Design an inflatable arm that curls upward through half a turn to hold a floating person against a soft spine.

Y is measured from the spine's centre line, Z from the floor. The spine carries the root from Y 52 to 176 at Z 5.5; beyond that the arm may lie on the floor. The person rests on the root, which needs padding. The next arm's axis is 283 mm away.

Air comes at Y 52, Z 10.5, through a barbed union: collar 7 mm across and 2 thick, then a barb 8 long and 4.8 across.

The arm must reach at least 500 mm from the centre line. At 0.6 bar its tip presses with 2.65 N. It is proof-tested at 0.9 bar and must not balloon. No seam along its length may carry pressure. Eight a year.

Curl comes from a thin floor under a thick roof: 1.3 mm that stretches, against 7 mm at the root and 5 mm at the tip. The material is silicone of Shore A 30.

The arm reaches 575 mm. At Y 340, the tightest place, the load needs 2.65 N × 235 mm = 0.62 N m. A chamber of 86 × 18.9 mm, 7.7 mm from the middle of the rubber, gives 0.75 N m at 0.6 bar while the arm is straight. Curling stretches the floor, which takes a growing part of this torque. So the press at half a turn, where the arm holds the person, is not yet shown and must be measured at 0.6 bar.

One long chamber would swell, so 43 short ones sit at 9 mm pitch, with 4.8 mm ribs from floor to roof. I expect ballooning only from about 0.96 bar, which is close to proof and must be tested.

It is cast whole round a soluble core on a 6 mm bar. The bar leaves the passage that links the chambers and comes out through the tip, which is plugged later. The 4 mm inlet grips the 4.8 mm barb. Vented cells and two 5 mm cushions pad the root.

The model, in build123d:

```python
"""Long arm."""

from collections import namedtuple
from build123d import *

SEAT_Z = 5.5
LINE_Z = 10.5
UNION_BARB = 8
COLLAR_D = 7
COLLAR_L = 2
Arm = namedtuple("Arm", "nose seat tip side pad chambers curl centre")
LONG = Arm(nose=(52, 21), seat=176, tip=575, chambers=43, curl=180, centre=(310, 90),
           side=[(89, 114), (98, 133), (93, 154), (85, 176), (74, 205), (65, 236), (53, 285), (45, 340), (37, 410), (29, 492), (22, 569)],
           pad=[(15, 91), (38, 91), (85, 128), (66, 172), (15, 172)])
NOSE_R, TIP_R = 22, 5
NOSE_T, ROOT_T, TIP_T = 20, 28, 24
FLOOR_T = 1.3  # the skin that stretches
ROOF_ROOT, ROOF_TIP = 7, 5  # the thick wall that keeps its length
SIDE_WALL, CHAMBER_PITCH, RIB, FIRST_CHAMBER = 2, 9, 4.8, 3
CUSHION_R, CUSHION_H, CUSHION_EDGE = 12, 5, 4  # corner radius, height, radius of the top edge
CELL_W, CELL_X, CELL_WALL, CELL_VENT = 13, 13, 3, 2  # airy cells in the underside of the shield, vented through the arm's sides
INLET_D = 4
PASSAGE_D = 6
UP = (Align.CENTER, Align.CENTER, Align.MIN)
DOWN = (Align.CENTER, Align.CENTER, Align.MAX)
SUB = Mode.SUBTRACT


def outline(runs, plane=Plane.XY):
    """A face bounded by smooth curves through each run of points, with straight lines from run to run."""
    with BuildSketch(plane) as sketch:
        with BuildLine():
            for run, following in zip(runs, runs[1:] + runs[:1]):
                if len(run) > 1:
                    Spline(*run)
                Line(run[-1], following[0])
        make_face()
    return sketch.sketch


def profile(points, plane=Plane.XY, radius=0):
    with BuildSketch(plane) as sketch:
        Polygon(*points, align=None)
        if radius:
            fillet(sketch.vertices(), radius)
    return sketch.sketch


def arm_plan(arm):
    y, half = arm.nose
    last = arm.side[-1]
    with BuildSketch() as sketch:
        with BuildLine():
            nose = FilletPolyline((0, y), (half, y), arm.side[0], radius=NOSE_R)
            side = Spline(*arm.side, tangents=(nose % 1, (Vector(last) - Vector(arm.side[-2])).normalized()), tangent_scalars=(1, 1))
            corner = TangentArc(last, (last[0] - TIP_R - 1, arm.tip), tangent=side % 1)
            Line(corner @ 1, (0, arm.tip))
            mirror(about=Plane.YZ)
        make_face()
    return sketch.sketch


def above_shield(arm, rise):
    """All that lies over the sloping top of an arm's shield, from rise above it."""
    low, high = (arm.nose[0], NOSE_T + rise), (arm.seat, ROOT_T + rise)
    with BuildPart() as part:
        extrude(profile([low, high, (high[0], 2 * ROOT_T), (low[0], 2 * ROOT_T)], Plane.YZ), arm.seat, both=True)
    return part.part


def cushion(arm, inset=0):
    """One pad on an arm's shield; with an inset, the room under its skin."""
    with BuildPart() as part:
        with BuildSketch(Plane.XY.offset(SEAT_Z)) as plan:
            Polygon(*arm.pad, align=None)
            if inset:
                offset(amount=-inset, kind=Kind.INTERSECTION)
            fillet(plan.vertices(), CUSHION_R - inset)
        extrude(amount=ROOT_T + CUSHION_H, dir=(0, 0, 1))
        add(above_shield(arm, CUSHION_H - inset), mode=SUB)
        fillet(part.faces().sort_by(Axis.Z)[-1].edges(), CUSHION_EDGE - inset)
    return part.part


def shield_cells(arm):
    """Cells between lengthwise ribs, which keep the shield stiff and light, and the groove that vents them."""
    pitch, (wide, shoulder) = CELL_W + CELL_WALL, arm.side[1]
    start, end = arm.nose[0] + UNION_BARB, arm.seat - CELL_WALL
    inside = [(x - 2 * CELL_WALL, min(y, end)) for x, y in arm.side[:4]]
    with BuildPart() as cells:
        extrude(profile([(0, start), (arm.nose[1], start), *inside, (0, inside[-1][1])], Plane.XY.offset(SEAT_Z)), ROOT_T, dir=(0, 0, 1))
        add(above_shield(arm, -CELL_WALL), mode=SUB)
        add(cushion(arm, CELL_WALL))
        with BuildSketch():
            with Locations(*[(x, 0) for x in range(CELL_X, wide - pitch, pitch)]):
                Rectangle(CELL_W, arm.seat, align=(Align.CENTER, Align.MIN))
        extrude(amount=2 * ROOT_T, mode=Mode.INTERSECT)
        with Locations((CELL_X, shoulder, SEAT_Z)):
            Box(wide, CELL_VENT, CELL_VENT, align=(Align.MIN, Align.CENTER, Align.MIN))
        mirror(about=Plane.YZ)
    return cells.part


def arm_skin(arm):
    """The outside of an arm: a tapering blade, a shield that laps onto the spine, and two cushions."""
    with BuildPart() as skin:
        extrude(arm_plan(arm), ROOT_T, dir=(0, 0, 1))
        extrude(profile([(arm.seat, ROOT_T), (arm.tip, TIP_T), (arm.tip, ROOT_T)], Plane.YZ), arm.seat, both=True, mode=SUB)
        add(above_shield(arm, 0), mode=SUB)
        Box(2 * arm.seat, arm.seat, SEAT_Z, align=(Align.CENTER, Align.MIN, Align.MIN), mode=SUB)
        pad = cushion(arm)
        add([pad, pad.mirror(Plane.YZ)])
        add(shield_cells(arm), mode=SUB)
    return skin.part


def along_blade(arm, y, root, tip):
    """A size at y that changes evenly from the blade's root to its tip."""
    return root + (tip - root) * (y - arm.seat) / (arm.tip - arm.seat)


def chamber_span(arm):
    first = arm.seat + FIRST_CHAMBER
    return first, first + arm.chambers * CHAMBER_PITCH - RIB


def arm_room(arm, prints=0):
    """The air inside an arm: inlet, passage and cross chambers. With prints, the core that forms it: soluble plates on a steel bar."""
    first, last = chamber_span(arm)
    inlet = arm.nose[0] + COLLAR_L + UNION_BARB
    wall = [(x - SIDE_WALL, y) for x, y in arm.side[2:]]
    roof = lambda y: (y, along_blade(arm, y, ROOT_T - ROOF_ROOT, TIP_T - ROOF_TIP))
    with BuildPart() as room:
        extrude(outline([wall, [(-x, y) for x, y in wall[::-1]]]), ROOT_T, dir=(0, 0, 1))
        extrude(profile([(first, FLOOR_T), (last, FLOOR_T), roof(last), roof(first)], Plane.YZ), arm.seat, both=True, mode=Mode.INTERSECT)
        with Locations(*[(0, first + k * CHAMBER_PITCH - RIB / 2, 0) for k in range(1, arm.chambers)]):
            Box(2 * arm.seat, RIB, ROOT_T, align=UP, mode=SUB)
        with Locations(Plane((0, inlet, LINE_Z), z_dir=(0, 1, 0))):
            Cylinder(PASSAGE_D / 2, arm.tip - inlet + prints, align=UP)
            Cylinder(INLET_D / 2, UNION_BARB, align=DOWN)
        with Locations(Plane((0, arm.nose[0] - prints, LINE_Z), z_dir=(0, 1, 0))):
            Cylinder(COLLAR_D / 2 + 0.2, COLLAR_L + prints, align=UP)
    return room.part


arm = LONG

with BuildPart() as part:
    add(arm_skin(arm))
    add(arm_room(arm), mode=SUB)

result = part.part
```
